A robot's forearm rolls on a hollow shaft and carries the wrist and two belt drives. Datum: wrist pivot, x forward on the roll axis, y left, mm.
- Shaft: face x −404, 70 spigot 3 deep, eight M5 on 88 from 22.5°.
- Liner pipe: 69.6 to x −398.5, 65.8 to −343.5, 55.8 to −320.
- Wrist: 88 wide, sweeps radius 105 through ±150°.
- Reducers: 64 nose, 78 flange on y 57 and, with a 0.5 shim between, −58.5; eight M3 on 71 from 22.5°.
- Motor plates, y ±66: M4 at z 20, x −210.4±12 left, −294.9±12 right; 40 mm motors at z 55, 98 long inward.
- Covers, y ±79: M4 (x, z) (−100, 64), (−80, −29), (−193, −7), (−302, −15), (−372, 12); left (−310, 77), (−178, 77); right (−332, 72), (−193, 78); M3 (43, 0).
- Clips: M4 (−292, 54, 21), (−214, 56, −14).
- Zero pin: 3 mm, right, (41.7, 10.4).
- 1,050 N across, x 100. Yearly 1,000.

A blocked tool pushes 1,050 N, 504 mm from the shaft face, so the root sees 530 N m. On eight M5 that puts 4 x 530 / (8 x 0.088) = 3.0 kN on the worst screw, well below an M5's preload. The root wall is 14 mm thick and tapped right through; thread locker seals the screws.

The rest is a light shell, with 5 mm walls in A356. Sand casting suits it because the motor room and belt ways are hollow and open to the sides.

The front is a fork with 92 mm between its cheeks, 2 mm clear of the wrist on each side. Both reducer bores are cut in one pass so that they share the pivot axis. The motors sit in a hump above the roll axis. Below them the body is arched open from x −322 to −174, where hoses from the hollow shaft can come out. The cover faces are milled flat at y ±79.

The part in CadQuery (millimetres):

```python
"""Forearm. The wrist pivot is at x = 640 here, so the brief's x values are 640 less. J4 is the roll, J5 the wrist's pivot and J6 the tool's turn."""

import math
import cadquery as cq

WRIST_X = 640
PASSAGE = 50  # bore of the J4 shaft and the tool flange
STOCK = 3
DRAFT = 1.5
LEAD_IN = 0.5
PITCH = {3: 0.5, 4: 0.7, 5: 0.8}
DRILL_POINT = 140


class WAVE:
    pilot = 3
    bolts = 8


class SIZE_20:
    nose = 64
    nose_l = 16
    flange = 78
    pcd = 71


class ELBOW:
    seam_r = 62


class J4_SHAFT:
    pcd = 88
    bolts = 8
    pilot = 70
    pilot_h = 3


class PIPE:
    d = 56
    barrel = 66
    barrel_end = 296.5
    flange_t = 2.5
    end = 320


class FORE:
    root = 236
    seat = 79
    gap = 46
    wall = 5
    roof = 28
    mouth = 318
    bridge = 466
    cheek_r = 51
    half = 97
    root_wall = 14
    motor_y = 66
    motor_z = 55
    fullness = 5.5


FORE_OUTLINE = [(FORE.root - STOCK, -62, 62, 62, 2), (250, -61, 68, 70, 2.2), (270, -58, 79, 85, 2.8), (295, -50, 87, 94, 3.6),
                (325, -37, 91, FORE.half, 4.2), (360, -24, 93, FORE.half, 4.4), (420, -18, 93, FORE.half, 4.4), (490, -25, 86, FORE.half, 4.5),
                (560, -40, 71, FORE.half, 4.9), (610, -49, 58, FORE.half, FORE.fullness), (WRIST_X, -FORE.cheek_r, FORE.cheek_r + 1, FORE.half, FORE.fullness)]
COVER_SCREWS = {side: [*top, (540, 64), (560, -29), (447, -7), (338, -15), (268, 12)]  # x, z
                for side, top in ((1, [(330, 77), (462, 77)]), (-1, [(308, 72), (447, 78)]))}
NOSE_R = 43
NOSE_SCREW = [(WRIST_X + NOSE_R, 0)]


class BELT:  # HTD 3M
    pitch = 3
    relief = 3


BELT_TEETH = {"J5": (20, 30, 170), "J6": (20, 22, 221)}  # motor pulley, driven pulley, belt


class MOTOR_PLATE:
    drop = 35
    slots = 24


class WRIST:
    half = 44


OUTPUT_Y = {"J5": WRIST.half - WAVE.pilot, "J6": WRIST.half - 1}  # the faces of the two strain-wave outputs
SHIM_T = 0.5  # picked in steps of 0.02 until the bevel gears turn freely all round with 2 minutes of play at most


def polar(r, angle):
    return r * math.cos(math.radians(angle)), r * math.sin(math.radians(angle))


def circle_of(d, count, start=0):
    """Points evenly spaced on a bolt circle."""
    return [polar(d / 2, start + k * 360 / count) for k in range(count)]


def lean(height):
    return height * math.tan(math.radians(DRAFT))


def turned(profile, on, at=((0, 0),)):
    """Revolves (radius, height) about a plane's normal, at each of the points."""
    tool = cq.Workplane("XZ").polyline(profile).close().revolve(360, (0, 0), (0, 1)).val()
    return cq.Workplane(on).pushPoints(at).eachpoint(lambda spot: tool.moved(spot), True)


def rod(d, z0, z1, on, at=((0, 0),)):
    """Cylinders between two heights over a plane."""
    return cq.Workplane(on).workplane(offset=z0).pushPoints(at).circle(d / 2).extrude(z1 - z0)


def boss(d, z0, z1, on, at=((0, 0),)):
    """Drafted cast bosses that end at z1 over a plane with diameter d."""
    return turned([(0, z0), (d / 2 + lean(2 * (z1 - z0)), z0), (d / 2, z1), (0, z1)], on, at)


def block(xs, ys, zs):
    spans = (xs, ys, zs)
    return cq.Workplane().box(*(abs(b - a) for a, b in spans)).translate(tuple(sum(span) / 2 for span in spans))


def section(x, z0, z1, half, n, crest):
    """The forearm's outline at x: z0 to z1 high on the parting at y = 0, half wide to each side at crest. n is 2 for an ellipse and 6 for a near square."""
    edges, draft = [], lean(half)
    for side in (-1, 1):
        fine = []
        for k in range(401):
            c, s = polar(1, k * 180 / 400)
            rise = abs(s) ** (2 / n) if 0 < k < 400 else 0
            reach = z1 - crest if c > 0 else crest - z0
            fine.append(cq.Vector(x, side * half * rise, crest + (reach - draft * rise) * math.copysign(abs(c) ** (2 / n), c)))
        run = [0]
        for a, b in zip(fine, fine[1:]):
            run.append(run[-1] + (b - a).Length)
        points = [fine[0]]
        for k in range(1, 16):
            s = run[-1] * k / 16
            i = sum(r <= s for r in run) - 1
            points.append(fine[i] + (fine[i + 1] - fine[i]) * ((s - run[i]) / (run[i + 1] - run[i])))
        points.append(fine[-1])
        ways = [cq.Vector(0, way * side * half, -draft).normalized() * (run[-1] / 16) for way in (1, -1)]
        edges.append(cq.Edge.makeSpline(points, tangents=ways, parameters=list(range(17)), scale=False))
    return cq.Wire.assembleEdges(edges)


def sections(rows, wall=0, count=24):
    """Evenly spaced sections through rows (x, z0, z1, half, n), on curves that never overshoot them; with wall, those of the room inside."""
    rows = [(*r, (r[1] + r[2]) / 2) for r in rows]
    if wall:
        near = [(rows[max(k - 1, 0)], rows[min(k + 1, len(rows) - 1)]) for k in range(len(rows))]
        rows = [(r[0], *(r[i] + way * wall * math.hypot(1, (b[i] - a[i]) / (b[0] - a[0])) for i, way in ((1, 1), (2, -1), (3, -1))), *r[4:])
                for r, (a, b) in zip(rows, near)]
    steps = [math.hypot(b[0] - a[0], max(abs(v - u) for u, v in zip(a[1:4], b[1:4]))) for a, b in zip(rows, rows[1:])]
    rates = [[(v - u) / h for u, v in zip(a, b)] for a, b, h in zip(rows, rows[1:], steps)]
    slopes = [rates[0], *([2 * p * q / (p + q) if p * q > 0 else 0 for p, q in zip(a, b)] for a, b in zip(rates, rates[1:])), rates[-1]]
    wires = []
    for i in range(count):
        s, k = i * sum(steps) / (count - 1), 0
        while k < len(steps) - 1 and s > steps[k]:
            s, k = s - steps[k], k + 1
        t, h = s / steps[k], steps[k]
        wires.append(section(*((1 + 2 * t) * (1 - t) ** 2 * a + t * (1 - t) ** 2 * h * p + t * t * (3 - 2 * t) * b + t * t * (t - 1) * h * q
                               for a, b, p, q in zip(rows[k], rows[k + 1], slopes[k], slopes[k + 1]))))
    return wires


def drill_tip(d):
    return d / 2 / math.tan(math.radians(DRILL_POINT / 2))


def drilled(d, top, floor, core, core_floor, on, at):
    """Holes of diameter d with the drill's deeper core under them."""
    return turned([(0, top), (d / 2, top), (d / 2, floor), (core / 2, floor), (core / 2, core_floor), (0, core_floor - drill_tip(core))], on, at)


def tapped(d, top, floor, on, at=((0, 0),)):
    return drilled(d, top, floor, round(d - PITCH[d], 2), floor - 2 * PITCH[d], on, at)


def reamed(d, top, floor, on, at=((0, 0),)):
    return drilled(d, top, floor, round(d - (0.1 if d < 5 else 0.2), 2), floor - 1, on, at)


def fitted(d, top, floor, on, at=((0, 0),)):
    """A bore with a lead-in."""
    r = d / 2
    return turned([(0, top), (r + LEAD_IN, top), (r, top - LEAD_IN), (r, floor), (0, floor)], on, at)


WAVE_BOLTS = circle_of(SIZE_20.pcd, WAVE.bolts, 180 / WAVE.bolts)


def belt_span(joint):
    """Centre distance of a wrist belt, from its tooth counts."""
    small, large, belt = (n * BELT.pitch for n in BELT_TEETH[joint])
    free = belt - (small + large) / 2
    return (free + math.sqrt(free ** 2 - 2 * ((large - small) / math.pi) ** 2)) / 4


SIDE = {"J5": 1, "J6": -1}  # the J5 drive lies under the left cover
MOTOR_X = {joint: WRIST_X - math.sqrt(belt_span(joint) ** 2 - FORE.motor_z ** 2) for joint in SIDE}
CHEEK_ROWS = [(WRIST_X + x, -z, z, FORE.half * (1 - (x / FORE.cheek_r) ** 5) ** 0.2, FORE.fullness - angle / 45)
              for angle in (15, 30, 45, 58, 70, 78, 84) for z, x in [polar(FORE.cheek_r, angle)]]
TUBE_CLIP = cq.Plane((426, 56, -14), (1, 0, 0), (0, 0, -1))  # under the left arm
WRIST_CLIP = cq.Plane((348, FORE.gap + FORE.wall + 3, 21), (1, 0, 0), (0, 1, 0))  # under the left cover


def side_face(side):
    """The plane y = 0, looking left or right."""
    return cq.Plane((0, 0, 0), (1, 0, 0), (0, side, 0))


def on_side(points, side):
    """Points (x, z) on the forearm's left or right face."""
    return [(x, -side * z) for x, z in points]


def plate_screws(joint):
    return [(MOTOR_X[joint] + k * MOTOR_PLATE.slots / 2, FORE.motor_z - MOTOR_PLATE.drop) for k in (-1, 1)]


def wave_seat(joint):
    """The face of the cheek that a strain-wave unit is screwed to; the J6 unit stands on the shim."""
    return OUTPUT_Y[joint] + SIZE_20.nose_l - SHIM_T * (joint == "J6")


J5_ZERO = polar(NOSE_R, 14)
ROOT_FACE = cq.Plane((FORE.root, 0, 0), (0, 1, 0), (-1, 0, 0))
ROOT_BOLTS = circle_of(J4_SHAFT.pcd, J4_SHAFT.bolts, 180 / J4_SHAFT.bolts)


def forearm_skin(wall=0):
    """The forearm with its covers on, or the room a wall further in."""
    rows = FORE_OUTLINE + ([] if wall else CHEEK_ROWS)
    return cq.Workplane(obj=cq.Solid.makeLoft(sections(rows, wall, 30 if wall else 56)))


def fork_gap(wall=0):
    """The open way under the bridge and between the fork's arms."""
    far = WRIST_X + 80
    mouth, bridge, roof = FORE.mouth - wall, FORE.bridge - wall, FORE.roof + wall
    return (
        cq.Workplane("XZ", origin=(0, FORE.gap + wall, 0))
        .polyline([(mouth - 26, -80), (mouth, roof), (bridge, roof), (bridge, 120), (far, 120), (far, -80)])
        .close()
        .extrude(2 * (FORE.gap + wall))
        .edges(cq.selectors.NearestToPointSelector((mouth, 0, roof)))
        .fillet(10)
        .edges(cq.selectors.NearestToPointSelector((bridge, 0, roof)))
        .fillet(14 - wall)
        .faces("<Y or >Y")
        .edges(cq.selectors.BoxSelector((0, -100, -70), (FORE.bridge + 1, 100, 119)))
        .fillet(6)
    )


def forearm_room():
    """Motor room and belt ways, open to both sides, with the J4 bore and the gap of the fork."""
    room = (
        forearm_skin(FORE.wall)
        .cut(block((0, FORE.root + FORE.root_wall), (-100, 100), (-100, 100)))
        .cut(rod(SIZE_20.flange + 28, -100, 100, side_face(-1), [(WRIST_X + 8, 0)]))
        .cut(fork_gap(FORE.wall))
    )
    for joint, side in SIDE.items():
        face = side_face(side)
        room = (
            room.cut(block((0, FORE.root + 44), (side * (FORE.seat - 7), side * 100), (-100, 100)))
            .cut(rod(12, FORE.seat - 15, 100, face, on_side(COVER_SCREWS[side], side)))
            .cut(boss(14, FORE.gap + 2, FORE.motor_y + STOCK, face, on_side(plate_screws(joint), side)))
        )
    tube_boss = cq.Plane((TUBE_CLIP.origin.x, TUBE_CLIP.origin.y + 7, TUBE_CLIP.origin.z + 5), (1, 0, 0), (0, 1, 0))
    room = (
        room.cut(boss(14, STOCK - 8, STOCK, WRIST_CLIP))
        .cut(boss(16, -16, 0, tube_boss))
        .union(rod(PASSAGE + 2, FORE.root - 40, FORE.mouth + 20, "YZ"))
        .union(rod(SIZE_20.nose - 2 * STOCK, -100, 100, side_face(-1), [(WRIST_X, 0)]))
    )
    for side in SIDE.values():
        room = room.union(rod(SIZE_20.flange - 2 * STOCK, FORE.seat - 10, 100, side_face(side), [(WRIST_X, 0)]))
    return room.union(fork_gap())


def forearm_body():
    return forearm_skin().intersect(block((0, 2 * WRIST_X), (-FORE.seat - STOCK, FORE.seat + STOCK), (-150, 150)))


forearm = forearm_body().cut(forearm_room())

# cheeks
for joint, side in SIDE.items():
    face, seat = side_face(side), wave_seat(joint)
    screws = on_side(plate_screws(joint), side)
    forearm = (
        forearm
        # cover face
        .cut(block((FORE.root, WRIST_X + FORE.cheek_r), (side * FORE.seat, side * (FORE.seat + STOCK + 1)), (-52, 92)))
        # reducer pocket and belt relief
        .cut(rod(SIZE_20.flange + 1, seat, FORE.seat, face, [(WRIST_X, 0)]))
        .cut(rod(52, FORE.seat - BELT.relief, FORE.seat, face, on_side([(WRIST_X - SIZE_20.flange / 2 - 4, 9)], side)))
        # reducer screws
        .cut(tapped(3, seat, seat - 8.5, face, [(WRIST_X + u, v) for u, v in WAVE_BOLTS]))
        # motor plate pads and screws
        .cut(rod(20, FORE.motor_y, FORE.motor_y + STOCK + 1, face, screws))
        .cut(tapped(4, FORE.motor_y, FORE.motor_y - 8.5, face, screws))
        # cover screws and nose screw
        .cut(tapped(4, FORE.seat, FORE.seat - 9, face, on_side(COVER_SCREWS[side], side)))
        .cut(tapped(3, FORE.seat, FORE.seat - 8.5, face, NOSE_SCREW))
        # reducer bore
        .cut(fitted(SIZE_20.nose, seat, FORE.gap - STOCK - 1, face, [(WRIST_X, 0)]))
    )

# tube clip and cable clip
forearm = (
    forearm.cut(rod(28, 0, STOCK + 1, TUBE_CLIP))
    .cut(tapped(4, 0, -7.5, TUBE_CLIP))
    .cut(rod(20, 0, STOCK + 1, WRIST_CLIP))
    .cut(tapped(4, 0, -9.5, WRIST_CLIP))
)

# root face, shaft pilot and guide pipe
pilot_floor = -J4_SHAFT.pilot_h - PIPE.flange_t
barrel_floor = FORE.root - PIPE.barrel_end - 0.5
forearm = (
    forearm.cut(rod(2 * ELBOW.seam_r + 8, 0, STOCK + 1, ROOT_FACE))
    .cut(fitted(J4_SHAFT.pilot, 0, pilot_floor, ROOT_FACE))
    .cut(rod(PIPE.barrel, barrel_floor, pilot_floor, ROOT_FACE))
    .cut(rod(PIPE.d, FORE.root - PIPE.end - 1, barrel_floor, ROOT_FACE))
    .cut(tapped(5, 0, -FORE.root_wall - 1.5, ROOT_FACE, ROOT_BOLTS))  # through, and sealed by the screws' thread locker
)

# J5 zero pin
result = forearm.cut(reamed(3, FORE.seat, FORE.gap - 1, side_face(-1), [(WRIST_X + J5_ZERO[0], J5_ZERO[1])]))
```
